- Two of these keep a crate from sliding forward off a small transport robot.
- Datum: the top plate (z = 0), directly under the rear face of the stop's upright (y = 0, forward positive); x = 0 is the stop's middle.
- Top plate: flat, with M4 threads at x = ±20, y = -18 and y = 24.
- The deck frame ends at y = -43. The crate's underside is at z = 60.
- Midway between the two stops stands an antenna post. Its stem reaches back to y = -18, and from z = 120 up its dome reaches back to y = -37.
- Load: 150 N forward on one stop, at z = 107.
- Wet, sunny greenhouse.
- 100 a year.

150 N at 107 mm height tries to snap the upright off its foot. At the top of the 6 mm foot the moment is 150 x 101 = 15,150 N mm. The upright alone, 28 x 7 mm, would see 66 MPa there, more than PA12 bears. An 8 mm rib, 41 mm deep, brings that down to about 4 MPa.

The rib stands on the load side and ends 2 mm short of the deck frame. A square crate therefore touches the rib, not the upright. The rib keeps its full 41 mm up to z = 117, so the crate stops 4 mm short of the antenna dome. If its edge sloped from z = 34 to the top of the upright, it would lie at y = -28 at z = 60, and a crate more than 60 mm high would strike the dome 9 mm before it reached the stops.

The upright widens in two steps from 28 to 50 mm, and stands 117 mm high, 57 mm above the crate's underside. The foot is 68 x 62 mm, with four 4.5 mm holes. Each rear screw pulls with 154 N, 16 mm from the rib: about 15 MPa.

Rib, steps and foot come out of the printer in one piece without a mould; grey paint covers the nylon.

CAD program (build123d, mm):

```python
"""Load stop. Origin under the rear face of its upright."""

from build123d import *

STOP_T = 7
STOP_FOOT = (68, -28, 34)
STOP_FOOT_T = 6
STOP_STEPS = [(14, 0), (14, 56), (19, 64), (19, 85), (25, 94), (25, 117)]
STOP_RIB_T, STOP_RIB_L, STOP_RIB_H = 8, 41, 117  # full depth to the top, so that a tall crate stops short of the antenna dome
STOP_HOLES = [(x, y) for x in (-20, 20) for y in (-18, 24)]
CLEAR = {3: 3.4, 4: 4.5, 5: 5.5, 6: 6.6}
UP = (0, 0, 1)
FORE = (0, 1, 0)
CUT = Mode.SUBTRACT


def outline(*corners):
    """A closed sketch through corners (u, v), or (u, v, radius) where one is rounded."""
    with BuildSketch() as shape:
        Polygon(*[corner[:2] for corner in corners], align=None)
        for u, v, radius in (corner for corner in corners if len(corner) == 3):
            fillet(shape.vertices().sort_by_distance((u, v, 0))[0], radius)
    return shape.sketch


def symmetric(*half):
    """Corners of the right half, followed by their mirror image."""
    return [*half, *[(-u, *rest) for u, *rest in reversed(half)]]


def window(u0, u1, v0, v1, radius):
    return outline((u0, v0, radius), (u1, v0, radius), (u1, v1, radius), (u0, v1, radius))


def across(axis, at):
    """The sketch plane square to an axis: (y, z) on x, (x, z) on y, (x, y) on z."""
    return {"x": Plane.YZ.offset(at), "y": Plane.XZ.offset(-at), "z": Plane.XY.offset(at)}[axis]


def prism(axis, sketch, start, end, mode=Mode.ADD):
    """Extrudes a sketch along an axis."""
    way = {"x": (1, 0, 0), "y": FORE, "z": UP}[axis]
    extrude(across(axis, min(start, end)) * sketch, amount=abs(end - start), dir=way, mode=mode)


def rounds(axis, d, places, start, end, mode=Mode.ADD):
    """Round bosses along an axis."""
    with BuildSketch() as circles:
        with Locations(*places):
            Circle(d / 2)
    prism(axis, circles.sketch, start, end, mode)


def holes(axis, d, places, start, end):
    rounds(axis, d, places, start, end, CUT)


width, rear, front = STOP_FOOT
with BuildPart() as stop:
    prism("z", window(-width / 2, width / 2, rear, front, 4), 0, STOP_FOOT_T)
    prism("y", outline(*symmetric(*STOP_STEPS)), 0, STOP_T)
    prism("x", outline((0, 0), (0, STOP_STEPS[-1][1]), (-STOP_RIB_L, STOP_RIB_H), (-STOP_RIB_L, 0)), -STOP_RIB_T / 2, STOP_RIB_T / 2)
    holes("z", CLEAR[4], STOP_HOLES, 0, STOP_FOOT_T)

result = stop.part
```
